We need 300,000 driven wheel rims a year for a toy car of 0.85 kg, two to a car. Positions are in mm, outward from the wheel's inner face.

1. Tyre: soft and hollow, 48 across and 25 wide. Its two lips have a bore of 35.2 and lie at 0.5 to 3 and 22 to 24.5. Between them the hollow is 42.8 across. The tyre must stay on without glue.
2. Axle: 3 mm steel with a knurled end that reaches 19.6. It is pushed in from the inner side and must not slip.
3. Torque: 0.03 N m running, 0.08 N m stalled. Weight on the wheel: up to 4.2 N.
4. The axle's bearing tube, 6.6 across, ends 0.3 short of the inner face.
5. The outer side is in full view and should look like a racing wheel.
6. Dry indoor floors.

Stalled, the knurl has to pass 0.08 N m / 1.5 mm = 53 N into the plastic. The hub therefore grips the axle in a 2.95 mm bore from 11 mm outward, 8.6 mm of it on the steel. The first 11 mm are a tapered lead-in, 3.2 mm wide at the mouth, so the knurl doesn't scrape the whole hub on its way.

The rim is moulded in ABS, which is tough enough for a press fit and gives a clean visible face. The tyre's lips sit on seats 36 mm across, stretched by 0.8 mm. Between them a band 18.9 mm wide stands at least 0.8 mm proud and fills the space from lip to lip, so the tyre can't walk off sideways.

Ten spokes, 1.8 mm thick, join hub and rim near the outer face. Their sides lean by 8 degrees to leave the mould easily.

The model, in CadQuery:

```python
"""Rear rim."""

import math
import cadquery as cq

DRAFT = 1.0
PRESS = 0.05
SHAFT_D = 3
RIM_D = 36
RIM_BEAD = 0.8
SPOKES = 10
TYRE_LIP = 3
REAR_TYRE_W = 25


def narrowed(d, high, draft):
    """The radius of a round post, d across at its base, at the height high."""
    return d / 2 - high * math.tan(math.radians(draft))


def rim(width, hub_from, hub_to, hole):
    """A ten-spoke rim about z, for a tyre that lies from 0 to width, with its outer side toward width; the band in the middle keeps the tyre on."""
    r, face, lip = RIM_D / 2, width - 1, TYRE_LIP + 0.05
    wheel = (
        cq.Workplane("XZ")
        .polyline([
            (r - 1.3, 0.6), (r, 0.6), (r, lip), (r + RIM_BEAD, lip), (r + RIM_BEAD + 0.15, width / 2), (r + RIM_BEAD, width - lip), (r, width - lip), (r, width - 0.4),
            (r - 1.4, width - 0.4), (r - 1.7, face - 2),
        ])
        .close()
        .revolve(360, (0, 0, 0), (0, 1, 0))
    )
    hub = (
        cq.Workplane("XZ")
        .polyline([
            (0, hub_from), (narrowed(7.6, face - 2 - hub_from, DRAFT), hub_from), (7.6 / 2, face - 2),
            (10 / 2, face - 2), (narrowed(10, 2, 10), face), (0, face),
        ])
        .close()
        .revolve(360, (0, 0, 0), (0, 1, 0))
    )
    spoke = (
        cq.Workplane("XY", origin=(0, 0, face - 2))
        .polyline([(3, -1.1), (r - 1, -0.9), (r - 1, 0.9), (3, 1.1)])
        .close()
        .extrude(1.8, taper=8)
    )
    wheel = wheel.union(hub)
    for k in range(SPOKES):
        wheel = wheel.union(spoke.rotate((0, 0, 0), (0, 0, 1), 360 / SPOKES * k))
    bore = cq.Workplane("XY", origin=(0, 0, hub_from)).circle(hole / 2).extrude(hub_to - hub_from)
    return wheel.cut(bore)


# lead-in to the seat
lead_in = (
    cq.Workplane("XZ")
    .polyline([(0, 0), ((SHAFT_D + 0.2) / 2, 0), (narrowed(SHAFT_D + 0.2, 11, 0.6), 11), (0, 11)])
    .close()
    .revolve(360, (0, 0, 0), (0, 1, 0))
)

result = rim(REAR_TYRE_W, 0, REAR_TYRE_W - 5, SHAFT_D - PRESS).cut(lead_in)
```
